The sensor head of a walking robot is a thin plastic plate, 300 mm from side to side, that needs a stiff backbone to hold it to a spring strip behind; one is needed a year. From the middle of the backbone's top rear edge, measured along its faces, the spring's M2 holes lie 12 and 20 mm down, 9 mm to each side; the plate lies flat under the top with M2 screws 20 mm forward and 18.5 mm to each side, an M3 screw 17 mm forward and 27 mm right, and a rubber grommet for a 12 mm hole in 1.5 mm sheet, 20 mm forward and 42 mm right. Notches for leads in the plate begin 93 mm either side. The head is carried with its front tipped up 6.7 degrees, and a bump pushes it level and straight back with 15 N at its front edge, which is 53.5 mm forward and so stands 6 mm higher than the top rear edge.

The head needs one face for the plate and one for the spring, square to each other, which is a stock angle. A 30 x 30 x 1.5 mm section in 6063-T6 is sawn to length and drilled in a jig, with no bending.

The 1.5 mm wall is what the grommet's groove fits. It is also strong enough. The bump has a 12 + 6 = 18 mm lever to the upper spring screws, so a 30 mm width of the upright leg, less two 2.4 mm holes, sees 15 x 18 / 9.45 mm³ = 29 MPa, and 6063-T6 yields at about 170 MPa.

At 140 mm long it supports nearly half of the plate and ends 23 mm short of the lead notches. The 30 mm legs leave 10 mm beyond the lower spring screws, and 4 mm in front of the grommet's hole. The M2 holes are 2.4 mm and the M3 hole 3.4 mm.

The part in build123d (millimetres):

```python
"""Head angle."""

from functools import cache
from build123d import *

M2_HOLE, M3_HOLE = 2.4, 3.4
SPRING_HOLES, SPRING_HOLE_Y = (4, 12), 9  # from each end of the spring
HEAD_RISE = 8  # above the end of the spring
HEAD_ANGLE_L, HEAD_ANGLE_W, HEAD_ANGLE_T = 140, 30, 1.5
LEAD_HOLE_Y, LEAD_HOLE = 42, 12  # for the leads of the two middle rangefinders
SENSOR_HOLES = 37
MID_SENSOR_X = -20
HEAD_BOARD_X = -17
BOARD_SCREW_Y = 27
UP = (Align.CENTER, Align.CENTER, Align.MIN)
HEAD_ANGLE_TOP_HOLES = [(MID_SENSOR_X, s * SENSOR_HOLES / 2, M2_HOLE) for s in (-1, 1)] + [(HEAD_BOARD_X, BOARD_SCREW_Y, M3_HOLE), (MID_SENSOR_X, LEAD_HOLE_Y, LEAD_HOLE)]
HEAD_ANGLE_BACK_HOLES = [(s * SPRING_HOLE_Y, -HEAD_RISE - a) for a in SPRING_HOLES for s in (-1, 1)]


@cache
def make_head_angle():
    """Stock angle with its heel on the y axis; in the head it lies upside down."""
    with BuildPart() as angle:
        with BuildSketch(Plane.XZ):
            Rectangle(HEAD_ANGLE_W, HEAD_ANGLE_T, align=Align.MIN)
            Rectangle(HEAD_ANGLE_T, HEAD_ANGLE_W, align=Align.MIN)
        extrude(amount=HEAD_ANGLE_L / 2, both=True)
        for x, y, d in HEAD_ANGLE_TOP_HOLES:
            with Locations((-x, y)):
                Cylinder(d / 2, HEAD_ANGLE_T, align=UP, mode=Mode.SUBTRACT)
        with BuildSketch(Plane.YZ):
            with Locations(*[(y, -z) for y, z in HEAD_ANGLE_BACK_HOLES]):
                Circle(M2_HOLE / 2)
        extrude(amount=HEAD_ANGLE_T, mode=Mode.SUBTRACT)
    return angle.part


result = make_head_angle()
```
